This is the pivot on one side of a welding robot's wrist, and the drive shaft of the last axis runs through it. All distances are from its seat on the wrist housing, which has a 38 mm bore and four M4 threads on a 47 mm circle, inside a 57 mm recess. Outward, a 30 × 42 × 7 mm ball bearing begins at 14.5 mm and carries the wrist in the fork. The 8 mm drive shaft turns in two 8 × 19 × 6 mm bearings, whose outer faces lie 8.5 mm inward and 23.5 mm outward. The wrist puts up to 200 N across the pivot. The place is dusty. Build 80 a year.

Three bearings and a spigot have to share one axis, so the part is round and turned from C45, then drilled and blackened.

Strength doesn't set its size. The 200 N act 18 mm from the seat, and even the whole 3.6 N m would stress the 33 mm neck with its 16 mm bore to about 1 MPa. The bearings set the diameters.

The spigot is 37.96 mm, a sliding fit in the housing, and 8.5 mm long. A 56 mm flange, 5.5 mm thick, takes the four screws and fits the recess. The 33 mm neck is the shoulder for the large bearing, whose journal is 30.01 mm for a light press fit.

Inside, each small bearing sits in an 18.99 mm seat at one end, against the 16 mm bore between them. This puts them as far apart as the 32 mm length allows, which steadies the shaft.

The part in build123d (millimetres):

```python
"""Trunnion. z = 0 is the spigot's inner end and z points outward, so the seat on the wrist housing lies at z = 8.5.
MITRE_BACK (that inner end), TRUNNION_SEAT and CHEEK_BEARING_Y are distances from the wrist's centre."""

import math
from collections import namedtuple
from build123d import *

WAYS = {"+X": (1, 0, 0), "-X": (-1, 0, 0), "+Y": (0, 1, 0), "-Y": (0, -1, 0), "+Z": (0, 0, 1), "-Z": (0, 0, -1)}
LOW, HIGH = (Align.CENTER, Align.CENTER, Align.MIN), (Align.CENTER, Align.CENTER, Align.MAX)


def at(x=0, y=0, z=0, way="+Z"):
    """A place on a face; its own z points out of the metal, along way."""
    return Plane((x, y, z), x_dir=(0, 1, 0) if "X" in way else (1, 0, 0), z_dir=WAYS[way]).location


def ring(place, circle, count, first=0):
    return around(place, circle, [first + 360 * k / count for k in range(count)])


def around(place, circle, angles):
    return [place * Rot(0, 0, angle) * Pos(circle / 2, 0, 0) for angle in angles]


PITCH = {3: 0.5, 4: 0.7, 5: 0.8, 6: 1, 8: 1.25, 10: 1.5, 12: 1.75, 16: 2}
TAP_DRILL = {3: 2.5, 4: 3.3, 5: 4.2, 6: 5, 8: 6.8, 10: 8.5, 12: 10.2, 16: 14}
CLEAR = {3: 3.4, 4: 4.5, 5: 5.5, 6: 6.6, 8: 9, 10: 11, 12: 13.5, 16: 18}
FLAT_HEAD = {6: 13.44}  # ISO 10642
LEAD_IN = 0.5  # chamfer of every spigot, seat and shaft end
DRILLED_TO_SIZE = 11  # on the lathe; larger holes are bored
SLIP = 0.04  # a spigot is this much under its seat
PRESS = 0.01  # a bearing's journal is this much over its bore, and a bearing's seat this much under its outside
STOCK = 3  # machining allowance on castings
RUN_OUT = 3  # pitches of drilled hole beyond a blind thread
Facing = namedtuple("Facing", "place width height stock", defaults=(STOCK,))
Bore = namedtuple("Bore", "place d depth cored fit", defaults=(0, False))
Pocket = namedtuple("Pocket", "place width height radius depth")
Undercut = namedtuple("Undercut", "place outside d width")  # the back of a flange
Drilled = namedtuple("Drilled", "places d depth")
Gauged = namedtuple("Gauged", "places d depth")  # blind and reamed, for a pin of the zeroing gauge
Countersunk = namedtuple("Countersunk", "places m depth")
Tapped = namedtuple("Tapped", "places m depth through fine", defaults=(False, 0))  # fine: the pitch, where it isn't the coarse one
Turning = namedtuple("Turning", "outside inside edge", defaults=((), LEAD_IN))  # (diameter, length) steps from z = 0 up, and the outside's chamfer


def thread_of(f):
    """The tap drill and the pitch of a tapped hole."""
    return (f.m - f.fine, f.fine) if f.fine else (TAP_DRILL[f.m], PITCH[f.m])


def machine(*features):
    """Cuts the features from the piece that is being built."""
    for f in features:
        if isinstance(f, Facing):
            with Locations(f.place):
                Box(f.width, f.height, f.stock + 1, align=LOW, mode=Mode.SUBTRACT)
        elif isinstance(f, Bore):
            edge = LEAD_IN if f.fit else 0.0
            wall = [(f.d + 2 * edge, 0), (f.d, -edge)] if f.fit else [(f.d, 0)]
            add(f.place * spun([(0, 0), *wall, (f.d, -f.depth), (0, -f.depth)]), mode=Mode.SUBTRACT)
        elif isinstance(f, Pocket):
            with BuildSketch(f.place) as mouth:
                RectangleRounded(f.width, f.height, f.radius)
            extrude(mouth.sketch, -f.depth, mode=Mode.SUBTRACT)
        elif isinstance(f, Undercut):
            add(f.place * spun([(f.d, 0), (f.outside + 2, 0), (f.outside + 2, -f.width), (f.d, -f.width)]), mode=Mode.SUBTRACT)
        elif isinstance(f, Tapped):
            core, pitch = thread_of(f)
            end = f.depth + RUN_OUT * pitch
            floor = [(0, -f.depth)] if f.through else [(core, -f.depth), (core, -end), (0, -end)]
            with Locations(*f.places):
                add(spun([(0, 0), (f.m, 0), (f.m, -f.depth), *floor]), mode=Mode.SUBTRACT)
        elif isinstance(f, Gauged):
            with Locations(*f.places):
                add(spun([(0, 0), (f.d, 0), (f.d, -f.depth), (0, -f.depth - 0.3 * f.d)]), mode=Mode.SUBTRACT)
        elif isinstance(f, Countersunk):
            mouth, hole = FLAT_HEAD[f.m], CLEAR[f.m]
            with Locations(*f.places):
                add(spun([(0, 0), (mouth, 0), (hole, (hole - mouth) / 2), (hole, -f.depth), (0, -f.depth)]), mode=Mode.SUBTRACT)
        else:
            with Locations(*f.places):
                Cylinder(f.d / 2, f.depth, align=HIGH, mode=Mode.SUBTRACT)


def spun(outline):
    """A solid of revolution about z, from (diameter, z) corners."""
    with BuildPart() as solid:
        with BuildSketch(Plane.XZ) as half:
            Polygon(*[(d / 2, z) for d, z in outline], align=None)
        revolve(half.sketch, Axis.Z)
    return solid.part


def stepped(steps, side, edge=LEAD_IN):
    """(diameter, z) corners along the outside (side 1) or the bore (side -1), each standing edge with its lead-in."""
    line, z = [], 0
    for k, (d, length) in enumerate(steps):
        for end, way, neighbour in ((z, 1, k - 1), (z + length, -1, k + 1)):
            step = side * (d - steps[neighbour][0]) if 0 <= neighbour < len(steps) else math.inf
            corner = [(d - side * 2 * edge, end), (d, end + way * edge)] if d and step > 2 * edge and (side > 0 or d > DRILLED_TO_SIZE or step == math.inf) else [(d, end)]
            line += corner[::way]
        z += length
    return line


def turned(piece):
    length = sum(step[1] for step in piece.outside)
    return spun(stepped(piece.outside, 1, piece.edge) + stepped(piece.inside or [(0, length)], -1)[::-1])


Bearing = namedtuple("Bearing", "bore outside width")
MITRE_BACK = 23
WRIST_ROOM = 38
TRUNNION_SEAT, TRUNNION_FLANGE = 31.5, (56, 5.5)
CHEEK_BEARING, CROSS_BEARING = Bearing(30, 42, 7), Bearing(8, 19, 6)  # 6806 and 698
CHEEK_BEARING_Y = 46
TRUNNION_L = CHEEK_BEARING_Y + CHEEK_BEARING.width + 2 - MITRE_BACK
CROSS_SEAT = (CROSS_BEARING.outside - PRESS, CROSS_BEARING.width)
TRUNNION = Turning([(WRIST_ROOM - SLIP, TRUNNION_SEAT - MITRE_BACK), TRUNNION_FLANGE, (33, CHEEK_BEARING_Y - TRUNNION_SEAT - TRUNNION_FLANGE[1]), (CHEEK_BEARING.bore + PRESS, CHEEK_BEARING.width + 2)],
                   [CROSS_SEAT, (16, TRUNNION_L - 2 * CROSS_BEARING.width), CROSS_SEAT])
TRUNNION_CUTS = [Drilled(ring(at(z=TRUNNION_SEAT - MITRE_BACK + TRUNNION_FLANGE[1]), 47, 4, 45), CLEAR[4], TRUNNION_FLANGE[1])]

with BuildPart() as trunnion:
    add(turned(TRUNNION))
    machine(*TRUNNION_CUTS)

result = trunnion.part
```
